This wall closes the front of a robot's welded frame and carries what is mounted there. Sizes are in mm; x is from the centre plane, z from the floor.

- Welds to a base plate with its top at z 33, half-width 280.5, corners R53. Side frames begin 215.5 behind the front face.
- Backs a glued bumper up to z 48; the bumper's lead needs an 11 hole on the right, 183.5 behind the front face, z 42.
- Shell: M3 at x ±212, z 160 and 219.
- Plastic panel, 327 wide, from z 192.5 to the deck at 246, lower corners R14, lowered in from above; M3 from behind at x ±173, z 206 and 234.
- Charging block: boss 140 x 48 at z 93; M4 at ±77/107 and ±85/77.
- Lidar and its bracket, 0.8 kg together: M3 at ±35, z 150 and 170.
- Corner lights begin at x ±182, z 89 to 99.
- 500 a year.

One strip of 4 mm S235 can be both skirt and mounting face, so I cut everything flat by laser, roll the two corners to an outside radius of 53, and then tap it.

The skirt is 27 mm high, from z 33 to 60, and follows the base plate round the end. That covers the bumper's glued band above the plate. The face rises from it only in the middle. Up to z 115 it is 352 mm wide, which keeps 6 mm from the corner lights. Higher up it widens to 438 mm to reach the shell's screws. It stops at x 219 because the rolled corners begin at 227.5, so the face stays flat.

The panel's notch is open at the top, so the panel drops in, with 0.6 mm of clearance. The charging block's window has 0.3 mm a side. Four millimetres of steel hold over five turns of an M4 thread or eight of an M3, enough for these light parts without nuts behind.

CAD program (OpenSCAD, mm):

```openscad
// Front wall. y runs to the rear from the robot's middle, so the front face lies at y -383.5; the right is -x.

$fn = 192;
eps = 0.01;

function pair(u, v) = [[-u, v], [u, v]];

// The corners of a symmetric outline, from those on its +u side.
function mirrored(half) = [
    each half,
    for (i = [len(half) - 1 : -1 : 0]) [-half[i][0], half[i][1], half[i][2]]
];

function shifted(spots, centre) = [for (s = spots) centre + s];

SIDE_X = 282.5;  // the shell's outer faces and corner radius
END_Y = 385;
CORNER_R = 55;
SKIN_T = 1.5;
FRAME_T = 4;
DECK_Z = 246;
INNER_X = SIDE_X - SKIN_T;
INNER_Y = END_Y - SKIN_T;
SHELL_SCREWS = concat(pair(212, 160), pair(212, 219));  // x, z
PANEL_X = 163.5;
PANEL_Z = 192.5;
PANEL_R = 14;
PANEL_SCREWS = concat(pair(173, 206), pair(173, 234));
BLOCK_Z = 93;
BLOCK_BOSS = [140, 48];
BLOCK_SCREWS = concat(pair(77, 14), pair(85, -16));
BUMPER_LEAD = [-200, 42];  // y, z; the hole passes the lead's plug
GROMMET_D = 11;
BASE_Z = 25;
BASE_T = 8;
FLOOR_Z = BASE_Z + BASE_T;
TUB_X = INNER_X - 0.5;
TUB_R = CORNER_R - 2;
SKIRT_Z = 60;
SKIRT_Y = 170;
BRACKET_SCREWS = concat(pair(35, 150), pair(35, 170));

// The arc that rounds corner p between its neighbours a and b.
function corner_arc(a, p, b, radius) =
    let (
        u = (a - p) / norm(a - p),
        v = (b - p) / norm(b - p),
        half = acos(u * v) / 2,
        centre = p + (u + v) / norm(u + v) * radius / sin(half),
        start = p + u * radius / tan(half) - centre,
        from = atan2(start[1], start[0]),
        turn = u[1] * v[0] - u[0] * v[1] > 0 ? 1 : -1,
        sweep = turn * (180 - 2 * half),
        steps = ceil($fn * abs(sweep) / 360)
    )
    [for (i = [0 : steps])
        centre + radius * [cos(from + sweep * i / steps), sin(from + sweep * i / steps)]];

// A closed outline through corners [u, v, radius]; radius 0 leaves a corner sharp.
module outline(corners) {
    n = len(corners);
    points = [for (c = corners) [c[0], c[1]]];
    polygon([
        for (i = [0 : n - 1])
            each corners[i][2] > 0
                ? corner_arc(points[(i + n - 1) % n], points[i], points[(i + 1) % n], corners[i][2])
                : [points[i]]
    ]);
}

module window(size, radius) {
    offset(r = radius) square(size - 2 * [radius, radius], center = true);
}

module discs(spots, diameter) {
    for (s = spots) translate(s) circle(d = diameter);
}

module panel_outline(grow, top = DECK_Z) {
    outline(mirrored([
        [PANEL_X + grow, PANEL_Z - grow, PANEL_R + grow],
        [PANEL_X + grow, top, 0]
    ]));
}

// A skirt round the front end of the base, with a hole for the bumper's lead on the right.
module end_wall() {
    difference() {
        translate([0, 0, FLOOR_Z])
            linear_extrude(SKIRT_Z - FLOOR_Z)
                outline(mirrored([
                    [TUB_X, -INNER_Y, TUB_R],
                    [TUB_X, -SKIRT_Y, 0],
                    [TUB_X - FRAME_T, -SKIRT_Y, 0],
                    [TUB_X - FRAME_T, -INNER_Y + FRAME_T, TUB_R - FRAME_T]
                ]));
        translate([-TUB_X - eps, BUMPER_LEAD[0], BUMPER_LEAD[1]])
            rotate([0, 90, 0])
                cylinder(d = GROMMET_D, h = FRAME_T + 2 * eps);
    }
}

WALL_NECK = 176;
WALL_HEAD = 219;
WALL_CHIN = 140;
BLOCK_TAPS = shifted(BLOCK_SCREWS, [0, BLOCK_Z]);

module wall_face(top) {
    outline(mirrored([
        [WALL_NECK, SKIRT_Z - eps, 0],  // sinks into the skirt
        [WALL_NECK, WALL_CHIN - 25, 10],
        [WALL_HEAD, WALL_CHIN, 10],
        [WALL_HEAD, top, 5]
    ]));
}

union() {
    end_wall();
    translate([0, -INNER_Y + FRAME_T, 0])
        rotate([90, 0, 0])
            linear_extrude(FRAME_T)
                difference() {
                    wall_face(DECK_Z);
                    panel_outline(0.6, DECK_Z + 1);
                    translate([0, BLOCK_Z]) window(BLOCK_BOSS + [0.6, 0.6], 5);
                    discs(concat(SHELL_SCREWS, PANEL_SCREWS, BRACKET_SCREWS), 3);
                    discs(BLOCK_TAPS, 4);
                }
}
```
